- Band of a toy figure's headphones, seen from all sides; decoration, but it must stay on when a child grabs the head.
- Datum: centre of the figure's round cap.
- Cap: sphere of 27.6 mm radius, about 1.6 mm thick, with a 3.1 mm hole at the very top.
- Ear cups: round, 20 mm across, on a cross axis 3.3 mm below the datum. Each has a notch in its upper edge, 6.2 mm wide, open toward the head, reaching 29.5 mm from the middle plane. The band's ends must disappear in the notches, below the cups' upper edge at 6.7 mm over the datum.
- It should look like real headphones: padded on top, with adjusters at the sides.
- Pushes of up to 30 N on the head may land on it.
- 200,000 a year.

A push on the band should go straight into the cap, so the band follows the sphere, with only 0.05 mm between them along its middle, and is backed nearly to its ends. It can then be slim: 6 mm wide and 2.1 mm thick, moulded in ABS.

A 3 mm peg under the top enters the cap's hole and reaches 1.6 mm deep, about the cap's thickness. It places the band for gluing. The ends stop 4.7 mm above the datum, 2 mm inside the cups' edge, where the notches hide them.

The pad on top is 10 mm wide and 3.6 mm thick over 43° of arc. The adjusters are short blocks, 8 mm wide and 2.8 mm thick, each with a round button, centred 61° from the top. All of this is one piece. It is widest along its middle and tapers 1.5° to both sides, so a simple two-part mould releases it.

The part in build123d (millimetres):

```python
"""Headband. The datum, the centre of the cap, is at z = 25 (SKULL_Z); Z points up, and -Y to the figure's front."""

from math import degrees, radians, tan
from build123d import *

DRAFT = 0.6  # degrees, for a boss that isn't given its own; the peg has none
SKULL_Z = 25
CAP_R = 27.6
EAR_Z = 21.7
EAR_R = 10
BAND_W, BAND_T, PAD_W, PAD_T, PAD_ANGLE, SLIDER_ANGLE = 6, 2.1, 10, 3.6, 21.5, 61
BAND_END_Z = EAR_Z + EAR_R - 2  # inside the ear cups


def slope(angle):
    return tan(radians(angle))


def turned(*profile):
    """A body of revolution about Z through (radius, height) corners."""
    with BuildPart() as body:
        with BuildSketch(Plane.XZ):
            Polygon(*profile, align=None)
        revolve(axis=Axis.Z)
    return body.part


def boss(d, root, tip, at=(0, 0), draft=DRAFT):
    """A round boss, or the pin that forms a hole: d at its tip, and wider by the draft toward its root."""
    return Pos(*at) * turned((0, root), (d / 2 + abs(tip - root) * slope(draft), root), (d / 2, tip), (0, tip))


FRONT = Plane.XZ  # the band's sections are drawn parallel to this plane; offsets run toward the figure's front, -Y


def band_block(start, end, thick, width, edge):
    """A stretch of the headband between two angles from the top, drafted both ways from its middle."""
    with BuildPart() as block:
        for deep in (-width / 2, 0, width / 2):
            less = abs(deep) * slope(1.5)
            inner, outer, turn = CAP_R + 0.05 + less, CAP_R + 0.05 + thick - less, degrees(less / CAP_R)
            with BuildSketch(FRONT.offset(deep)):
                with BuildLine():
                    arcs = [CenterArc((0, SKULL_Z), r, 90 - end + turn, end - start - 2 * turn) for r in (inner, outer)]
                    for t in (0, 1):
                        Line(arcs[0] @ t, arcs[1] @ t)
                make_face()
        loft(ruled=True)
        fillet(block.edges().group_by(Axis.Y)[0] + block.edges().group_by(Axis.Y)[-1], edge)
    return block.part


with BuildPart() as band:
    add(band_block(-85, 85, BAND_T, BAND_W, 0.4))
    split(bisect_by=Plane.XY.offset(BAND_END_Z), keep=Keep.TOP)
    add(Pos(0, 0, 0.03) * band_block(-PAD_ANGLE, PAD_ANGLE, PAD_T, PAD_W, 0.6))
    for side in (-1, 1):
        add(Pos(side * 0.03, 0, 0.02) * band_block(side * SLIDER_ANGLE - 9, side * SLIDER_ANGLE + 9, BAND_T + 0.7, BAND_W + 2, 0.4))
        with Locations(Pos(0, 0, SKULL_Z) * Rot(0, side * SLIDER_ANGLE, 0) * Pos(0, 0, CAP_R + BAND_T + 0.2)):
            Sphere(1.9)
    add(boss(3, SKULL_Z + CAP_R + 1, SKULL_Z + CAP_R - 1.6, draft=0))

result = band.part
```
